- Bottom plate of a small tethered underwater vehicle. It ties the side frames together and carries what stands low. Datum: its middle, x aft, y to port.
- Side frames: inner faces at y = ±199; M5 screws at x = 0, ±52, ±108, 6 mm below the upper face.
- Held from below: saddles, M5 at (±66, ±44); tether anchor, M5 at (82, −63) and (95, −63); lamp holders, M4 at (−120, ±41) and (−120, ±79).
- Thruster feet at (±109, ±113): M3 on a 19 mm square turned 45°. Each thruster pushes 52 N, 91 mm up.
- Held from above: battery stop, 64 wide, M5 at (−173, ±24); ballast, M5 at x = ±60, ±80, ±100, ±120, y = ±170; clips, M4 at (66, ±86).
- Vertical jets, 82 across, at (0, ±115).
- A driver must reach the housing from below at x = 98 to 106, y = 0.
- The anchor brings part of a 1,000 N pull. Fresh and sea water. 30 a year.

Polypropylene sheet, because it doesn't corrode and is lighter than water, so the largest plate needs no foam to carry it. It is routed in one setting; the edge threads follow in a jig.

12 mm is set by the edges: an M5 thread in the middle leaves 3.5 mm of plastic above and below, and 17 mm of depth gives a coarse grip in soft material. The middle thread on each side has 16 mm, as it opens into the hole for the jet.

Heads on the underside must not catch on the ground. The M5 and M4 screws are countersunk. The thruster screws get flat seats 6 mm deep, which leave 6 mm under the head for the tipping load.

The jets pass through two 116 mm holes, set 10 mm further out than the jets; the inner edge still clears them by 7 mm. An 18 mm hole at x = 102 lets the driver through.

The main plate ends at x = ±130. Only a 68 mm wide tongue runs on to −197, for the battery stop.

The part in build123d (millimetres):

```python
"""Floor plate. Its countersinks look up here, and down in the vehicle."""

import functools
import math
from build123d import *

PITCH = {2: 0.4, 2.5: 0.45, 3: 0.5, 4: 0.7, 5: 0.8, 6: 1}
CLEAR = {2: 2.4, 3: 3.4, 4: 4.5, 5: 5.5, 6: 6.6}
SINK = 2.24  # head of an ISO 10642 screw, in diameters
SIDES = (-1, 1)
CORNERS = [(a, b) for a in SIDES for b in SIDES]
PLATE_T = DECK_T = 12
FRAME_Y = 199
WINDOW_R = 6
EDGE_THREAD = 17
FLOOR_HALF = 130
FLOOR_SCREWS = (-108, -52, 0, 52, 108)
FLOOR_BOW, FLOOR_BOW_HALF = -197, 34  # the tongue that carries the pod stop
JET_Y, JET_D = 125, 116
ACCESS_X, ACCESS_D = 102, 18  # with the pod out, a driver reaches the rear cap's lowest screw and pry notch from below
FOOT_SUNK = 6
SADDLE_X = 66
SADDLE_FOOT_Y = 44
BALLAST_Y = 170
BALLAST_XS = (60, 80, 100, 120)  # its threads, at each corner of the floor
ANCHOR_SCREW_Y = 63
ANCHOR_FLOOR_XS = (82, 95)
FLOOR_CLIP = (SADDLE_X, 86)
POST_BORE = 6.2
POD_FRONT = -170
POD_FLANGE = 8
POD_BOSS = (30, 13)
STOP_BUSH_FLANGE = (15, 1)
STOP_T = 3
STOP_SCREW = (22, 24)
POD_TIP = POD_FRONT - POD_FLANGE - POD_BOSS[1]
STOP_X = POD_TIP - STOP_BUSH_FLANGE[1]
THRUSTER_X = 109
THRUSTER_Y = 113
PAD_HOLES = 19
LAMP_Y = 60
HOLDER_X = -120
HOLDER_SCREWS = (-19, 19)


def square(a, b=None):
    """Four places, a apart one way and b the other."""
    return [(i * a / 2, j * (b or a) / 2) for i, j in CORNERS]


def polar(radius, angle):
    return radius * math.cos(math.radians(angle)), radius * math.sin(math.radians(angle))


def facing(origin, way):
    """A place whose z points out of a face."""
    return Plane(origin, z_dir=way).location


def drill_depth(d, depth):
    return depth + 3 * PITCH[d]


def tapped(d, depth):
    """A blind tapped hole at each current place."""
    Hole(d / 2, depth)
    Hole((d - PITCH[d]) / 2, drill_depth(d, depth))


def countersunk(d, depth):
    CounterSinkHole(CLEAR[d] / 2, SINK * d / 2, depth, 90)


FLOOR_EDGE_HOLES = [((x, s * FRAME_Y, PLATE_T / 2), (0, s, 0)) for s in SIDES for x in FLOOR_SCREWS]
FLOOR_SADDLE_HOLES = square(2 * SADDLE_X, 2 * SADDLE_FOOT_Y)
FLOOR_BALLAST_HOLES = [p for x in BALLAST_XS for p in square(2 * x, 2 * BALLAST_Y)]
FLOOR_FOOT_HOLES = [(x + u, y + v) for x, y in square(2 * THRUSTER_X, 2 * THRUSTER_Y) for u, v in (polar(PAD_HOLES / math.sqrt(2), a) for a in range(0, 360, 90))]
FLOOR_HOLDER_HOLES = [(HOLDER_X, s * LAMP_Y + y) for s in SIDES for y in HOLDER_SCREWS]
FLOOR_STOP_HOLES = [(STOP_X - STOP_T + STOP_SCREW[0], s * STOP_SCREW[1]) for s in SIDES]
FLOOR_ANCHOR_HOLES, FLOOR_CLIP_HOLES = [(x, -ANCHOR_SCREW_Y) for x in ANCHOR_FLOOR_XS], [(FLOOR_CLIP[0], s * FLOOR_CLIP[1]) for s in SIDES]


@functools.cache
def floor_plan():
    with BuildSketch() as plan:
        Rectangle(2 * FLOOR_HALF, 2 * FRAME_Y)
        Rectangle(-FLOOR_BOW, 2 * FLOOR_BOW_HALF, align=(Align.MAX, Align.CENTER))
        fillet(plan.vertices(), WINDOW_R)
        with Locations([(0, s * JET_Y) for s in SIDES]):
            Circle(JET_D / 2, mode=Mode.SUBTRACT)
        with Locations((ACCESS_X, 0)):
            Circle(ACCESS_D / 2, mode=Mode.SUBTRACT)
    return plan.sketch


with BuildPart() as floor:
    extrude(floor_plan(), PLATE_T)
    for d, places in ((5, FLOOR_SADDLE_HOLES + FLOOR_ANCHOR_HOLES), (4, FLOOR_HOLDER_HOLES)):
        with Locations([(*p, PLATE_T) for p in places]):
            countersunk(d, PLATE_T)
    with Locations([(*p, PLATE_T) for p in FLOOR_FOOT_HOLES]):
        CounterBoreHole(CLEAR[3] / 2, POST_BORE / 2, FOOT_SUNK)
    for d, places in ((5, FLOOR_BALLAST_HOLES + FLOOR_STOP_HOLES), (4, FLOOR_CLIP_HOLES)):
        with Locations(places):
            Hole(d / 2)
    with Locations([facing(*hole) for hole in FLOOR_EDGE_HOLES]):
        tapped(5, EDGE_THREAD)

result = floor.part
```
